Please design the palm-side plate of a robot hand, 100 a year. It ties together the pieces behind it, and a held object of 5 kg may rest on it. Nothing may stand out of its face.

Origin: middle of the wrist edge, x toward the thumb, z toward the fingers, mm. The wrist edge rests on the arm's adapter, within x ±32. M2 threads lie behind the plate at (±54.25, 85.53), (±31.53, 87.52), (±11.4, 88.7), (31.33, 55.68), (8.61, 57.66), (23.65, 9.27), (8.11, 10.63), (-51.23, 52.17), (-50.36, 42.21), (±23, 4), (±8, 4), (-23, 10.5) and (-8, 10.5).

Finger forks sweep above z = 95.8 at the middle, falling to 92.5 at x = ±57. The thumb's block swings out through the plate about a line through (19.3, 49), whose top leans 5 degrees toward the thumb. It needs 15 mm free on the far side of that line, everything on the thumb side, and 36.3 mm down from that point.

The plate has to be flat, stiff and smooth outside, with eighteen accurate holes. I mill it from 6061-T6 plate.

The screw heads set the thickness. An M2 head is 2 mm high, so 2.8 mm sinks it flush and leaves 0.8 mm under it. Strength is no problem: 49 N in the middle of the widest free span, about 75 mm, on a strip 40 mm wide gives 49 × 75 / 4 = 919 N mm, or 18 MPa.

The thumb's opening is a notch from the edge, tilted 5 degrees with the swing line. It reaches 17.7 mm past the line, and from 0.5 mm above the given point to 36.5 below it, so the block clears it all round. Its inner corners have radii of 2.5 and 3 mm, which an ordinary end mill leaves. The top edge is a shallow arc, 94.8 mm high in the middle, that follows the forks about 1 mm below them.

The model, in CadQuery:

```python
"""Front plate, drawn lying down: x is the brief's x, y is the brief's z, and z runs from the back of the plate at 0 to its outside face."""

import cadquery as cq

SPLAY = 5
MIDDLE_ROOT, SIDE_ROOT = (0, 95.7), (43.5, 93.5)
THUMB_ROOT = (19.3, 18.2, 49)
M2_D, M2_CLEAR, M2_RECESS = 2, 2.2, 4
WIDE = 27.5
PAD = WIDE / 2
EAR_SCREW_Y = 11.4
EAR_SCREW_Z = 6.75
PLATE = 2.8
PALM_TOP, PALM_EDGE, PALM_CORNER_R = 94.8, 13.8, 3
HEEL_END, WRIST_HOLLOW = (-37.5, 10.6), (-30.9, 6.6)
WINDOW_TOP = 0.5
WINDOW_BOTTOM = -36.5
WINDOW_END = 13.3
FRONT_WINDOW = -17.7
BLOCK_LONG = 56.4
BLOCK_SCREWS = [(-23, 4), (-8, 4), (8, 4), (23, 4), (-23, 10.5), (-8, 10.5)]
SUPPORT_THICK = 5
SUPPORT_TOP = -36.7
SUPPORT_PITCH = 15.6
SPACER_WIDE = 5
SPACER_DOWN = 45.5
SPACER_PITCH = 10
SWING_DRIVE_Z = PAD + 0.7
FINGER_ROOTS = {
    "index": cq.Location((SIDE_ROOT[0], 0, SIDE_ROOT[1]), (0, SPLAY, 0)),
    "middle": cq.Location((MIDDLE_ROOT[0], 0, MIDDLE_ROOT[1])),
    "ring": cq.Location((-SIDE_ROOT[0], 0, SIDE_ROOT[1]), (0, -SPLAY, 0)),
}
SWING = cq.Location(THUMB_ROOT, (0, SPLAY, 0))


def point(place, x=0, y=0, z=0):
    return (place * cq.Location((x, y, z))).toTuple()[0]


def on_palm(place, x, z):
    """A point of a digit's frame, as it lies on the palm plates."""
    return point(place, x, 0, z)[::2]


SEAT_SCREWS = [on_palm(root, side * EAR_SCREW_Y, EAR_SCREW_Z - PAD) for root in FINGER_ROOTS.values() for side in (1, -1)]
SEAT_SCREWS += [on_palm(SWING, side * EAR_SCREW_Y, SWING_DRIVE_Z - EAR_SCREW_Z) for side in (1, -1)]
SUPPORT_SCREWS = [on_palm(SWING, side * SUPPORT_PITCH / 2, SUPPORT_TOP - SUPPORT_THICK / 2) for side in (1, -1)]
SPACER_SCREWS = [on_palm(FINGER_ROOTS["ring"], SPACER_WIDE / 2 - PALM_EDGE, side * SPACER_PITCH / 2 - SPACER_DOWN) for side in (1, -1)]
FRAME_SCREWS = SEAT_SCREWS + SUPPORT_SCREWS + SPACER_SCREWS


def palm_plate(window, thick):
    index, ring = FINGER_ROOTS["index"], FINGER_ROOTS["ring"]
    right, left, heel = on_palm(index, PALM_EDGE, -0.6), on_palm(ring, -PALM_EDGE, -0.6), on_palm(ring, -PALM_EDGE, -65)
    edge = point(SWING.inverse * index, PALM_EDGE)[0]
    notch = [(edge, WINDOW_TOP, 9), (window, WINDOW_TOP, 2.5), (window, WINDOW_BOTTOM, 3), (WINDOW_END, WINDOW_BOTTOM, 0)]
    corners = [(right, PALM_CORNER_R), *((on_palm(SWING, x, z), r) for x, z, r in notch)]
    outline = (
        cq.Workplane("XY")
        .moveTo(*right)
        .threePointArc((0, PALM_TOP), left)
        .lineTo(*heel)
        .tangentArcPoint(HEEL_END, relative=False)
        .threePointArc(WRIST_HOLLOW, (-BLOCK_LONG / 2, 0))
        .lineTo(BLOCK_LONG / 2, 0)
    )
    for corner, _ in reversed(corners[1:]):
        outline = outline.lineTo(*corner)
    body = outline.close().extrude(thick)
    for corner, radius in [*corners, (left, PALM_CORNER_R)]:
        if radius:
            nearest = cq.selectors.NearestToPointSelector((*corner, thick / 2))
            body = body.edges("|Z").edges(nearest).fillet(radius)
    return body


# Counterbored clearance holes; the heads bear M2_D below the outside face.
result = (
    palm_plate(FRONT_WINDOW, PLATE)
    .faces(">Z")
    .workplane(origin=(0, 0, 0))
    .pushPoints(FRAME_SCREWS + BLOCK_SCREWS)
    .cboreHole(M2_CLEAR, M2_RECESS, M2_D)
)
```
